Two lithium-polymer pouch cells power a prosthetic forearm, each stuck to the inside of its shell. A pouch is soft and must not be pierced or squeezed, so each needs a protective holder: 80 a year, both alike.

The cell measures 50 × 34 × 7 mm and swells with age. Its two leads leave one flat face, on the centre line, 2.5 mm from the end. A 30 × 14 mm adhesive foam pad joins the opposite face of the holder to the shell. On the lead side, one of the two holders also carries a protection board, 22 mm along the cell and 30 mm across, centred 6 mm from the cell's middle toward the leads. Soldered pins stick out under that board. The cell must slide in from the lead end. Keep it light.

A sleeve closed on five sides guards the pouch and still lets it slide in from the lead end. Sintered PA12 is tough at 1 mm thickness and needs no tool.

Inside, the sleeve is 34.4 mm wide and 7.6 mm high. The extra 0.6 mm of height lets the cell swell by almost 9% before it presses on the walls. Outside it measures 36.4 × 9.6 × 51 mm, with 3 mm corner radii along its length.

Two ribs on the lead side, each 2 mm wide, 28 mm long and 3 mm high, carry the protection board near its edges. Its pins hang in the gap between them, clear of the wall over the cell. The second sleeve has the same ribs unused, so there is only one part to stock. A notch 7 mm wide and 4.5 mm deep in the open end lets the leads out as the cell slides home.

CAD program (CadQuery, mm):

```python
"""Cell sleeve."""

import cadquery as cq

CELL = (50, 34, 7)
SLEEVE_WALL = 1
CELL_LEAD_X = 22.5
GUARD_BOARD = (22, 30)
GUARD_X = 6
GUARD_RIB = 3
SLEEVE_H = CELL[2] + 0.6 + 2 * SLEEVE_WALL  # the cell has room to swell

length, width, _ = CELL
sleeve = (
    cq.Workplane("YZ", origin=(-length / 2 - SLEEVE_WALL, 0, -SLEEVE_H / 2))
    .rect(width + 0.4 + 2 * SLEEVE_WALL, SLEEVE_H)
    .extrude(length + SLEEVE_WALL)
    .edges("|X")
    .fillet(3)
)
pocket = (
    cq.Workplane("YZ", origin=(-length / 2, 0, -SLEEVE_H / 2))
    .rect(width + 0.4, SLEEVE_H - 2 * SLEEVE_WALL)
    .extrude(length)
    .edges("|X")
    .fillet(2)
)
ribs = (  # ribs keep the board's pins off the cell
    cq.Workplane("XY", origin=(0, 0, -SLEEVE_H))
    .pushPoints([(GUARD_X + side * (GUARD_BOARD[0] / 2 - 1.5), 0) for side in (-1, 1)])
    .rect(2, GUARD_BOARD[1] - 2)
    .extrude(-GUARD_RIB)
)
notch = (  # notch for the leads
    cq.Workplane("XY", origin=(length / 2, 0, -SLEEVE_H))
    .box(2 * (length / 2 - CELL_LEAD_X + 2), 7, 3 * SLEEVE_WALL)
)

result = sleeve.cut(pocket).union(ribs).cut(notch)
```
